We need the crank that takes a servo's torque to one jaw of a claw and, through teeth, to an equal crank for the other jaw.

Datum: the servo axis, with X along the arm. Below lies a 20 mm disc horn with M3 threads on a 14 mm circle. Nothing else centres you. In its middle sits the shaft screw, with a 5.2 mm head that stands 1.1 mm proud; a driver must reach it with the crank in place. The finger's pivot is a 3.96 mm greased steel shoulder at x = 31.

The other crank's axis is 27.5 mm away. Its teeth are those of an 18-tooth wheel, module 1.5, 20°, thinned by 0.1 mm. As you swing, the line to it moves from 91° to 156° anticlockwise from your arm.

Peak torque is 1.47 N m, half of it for each jaw. The pivot also pushes back along the arm with up to 126 N. Plates get 60 to 100 µm of powder. Quantity: 20,000 a year.

Horn, pivot and mesh can share one level, so arm and gear are a single flat blank. It is stamped with its teeth from 2.5 mm 6061-T6.

The teeth match the other crank's: 18 to the full circle, thinned by 0.1 mm. Standard centres would be 27 mm; the extra 0.5 mm and the thinning leave backlash under the powder. Eight teeth, from 40° to 180° off the arm, cover the mesh with some to spare.

Two screws drive the crank, each with 1470 / 14 = 105 N. Their 90° countersunk seats also centre it on the horn. An 8 mm bore clears the shaft screw's head and lets the driver in.

The arm is 7.5 mm wide and leaves the disc 19.7 mm short of the pivot. There 24 N of side force gives 20 MPa, and the thrust adds 7 MPa. The pivot hole is reamed to 4 mm, with a lead-in on top for the screw.

CAD program (build123d, mm):

```python
"""Driven crank. It lies flat on the horn, which drives it by two screws; its bore lets a driver reach the shaft screw."""

import math
from build123d import *

LINK_LENGTH = 31
PLATE = 2.5
PIVOT_HOLE = 4  # reamed and left bare; it runs greased on a screw's ground shoulder
CLOSE_HOLE = 3.3
EDGE = 0.3  # lead-in chamfers
RIM_R = 0.3  # the blanks' edges, rolled over by die and tumbler
MODULE, WHEEL_TEETH, SECTOR_TEETH, PRESSURE_ANGLE = 1.5, 18, 8, 20
TOOTH_STEP = 360 / WHEEL_TEETH
TOOTH_THINNING = 0.1
DRIVEN_FIRST_TOOTH = 40  # from the arm
DISC_R, TIP_R = 11.9, 15.2
TOOTH_TIP_FILLET, TOOTH_ROOT_FILLET = 0.4, 0.45
CRANK_WIDTH = 7.5
CRANK_BORE = 8
CRANK_SEAT = 4.2  # shallow countersinks; the cones of the two screws centre the crank on the horn
HORN_CIRCLE = 14


def polar(radius, degrees):
    return radius * math.cos(math.radians(degrees)), radius * math.sin(math.radians(degrees))


RIGHT, LEFT = -1, 1  # here only the signs of x for the two screws
SIDES = (RIGHT, LEFT)
CRANK_SCREWS = [(s * HORN_CIRCLE / 2, 0) for s in SIDES]


def at_radius(vertices, radius):
    return [v for v in vertices if abs(math.hypot(v.X, v.Y) - radius) < 0.01]


def mouths(part, places):
    """The rims of the holes at these places, lower and upper."""
    circles = part.edges().filter_by(GeomType.CIRCLE).filter_by(lambda e: e.is_closed)
    return circles.filter_by(lambda e: any(math.dist((e.arc_center.X, e.arc_center.Y), at) < 0.01 for at in places)).group_by(Axis.Z)


def rims(part):
    """The edges round both faces of a flat piece."""
    levels = part.edges().group_by(Axis.Z)
    return [*levels[0], *levels[-1]]


def tooth():
    """One involute tooth on +X, with radial flanks under the base circle and a rounded tip."""
    pressure = math.radians(PRESSURE_ANGLE)
    base_r = MODULE * WHEEL_TEETH / 2 * math.cos(pressure)
    base_half = TOOTH_STEP / 4 + math.degrees(math.tan(pressure) - pressure - TOOTH_THINNING / base_r / 2)
    rolls = [math.sqrt((TIP_R / base_r) ** 2 - 1) * k / 6 for k in (0, 2, 3, 4, 5, 6)]
    flank = [polar(base_r * math.hypot(1, t), base_half - math.degrees(t - math.atan(t))) for t in rolls]
    foot = polar(DISC_R - MODULE, base_half)
    with BuildSketch() as profile:
        with BuildLine():
            Polyline((foot[0], 0), foot, flank[0])
            Spline(*flank, tangents=[polar(1, base_half), polar(1, base_half - math.degrees(rolls[-1]))])
            Line(flank[-1], (flank[-1][0], 0))
            mirror(about=Plane.XZ)
        make_face()
        fillet(at_radius(profile.vertices(), TIP_R), TOOTH_TIP_FILLET)
    return profile.sketch


def crank_outline(first_tooth):
    """Disc, arm along +X, and the toothed sector, which runs anticlockwise from first_tooth."""
    one_tooth = tooth()
    with BuildSketch() as outline:
        Circle(DISC_R)
        with Locations((LINK_LENGTH / 2, 0)):
            SlotCenterToCenter(LINK_LENGTH, CRANK_WIDTH)
        with PolarLocations(0, SECTOR_TEETH, first_tooth, SECTOR_TEETH * TOOTH_STEP):
            add(one_tooth)
        fillet(at_radius(outline.vertices(), DISC_R), TOOTH_ROOT_FILLET)
    return outline.sketch


outline = crank_outline(DRIVEN_FIRST_TOOTH)
with BuildPart() as crank:
    extrude(outline, amount=PLATE)
    fillet(rims(crank), RIM_R)
    Hole(CRANK_BORE / 2)
    with Locations((0, 0, PLATE)), Locations(*CRANK_SCREWS):
        CounterSinkHole(CLOSE_HOLE / 2, CRANK_SEAT / 2, counter_sink_angle=90)
    with Locations((LINK_LENGTH, 0)):
        Hole(PIVOT_HOLE / 2)
    chamfer(mouths(crank, [(LINK_LENGTH, 0)])[-1], EDGE)

result = crank.part
```
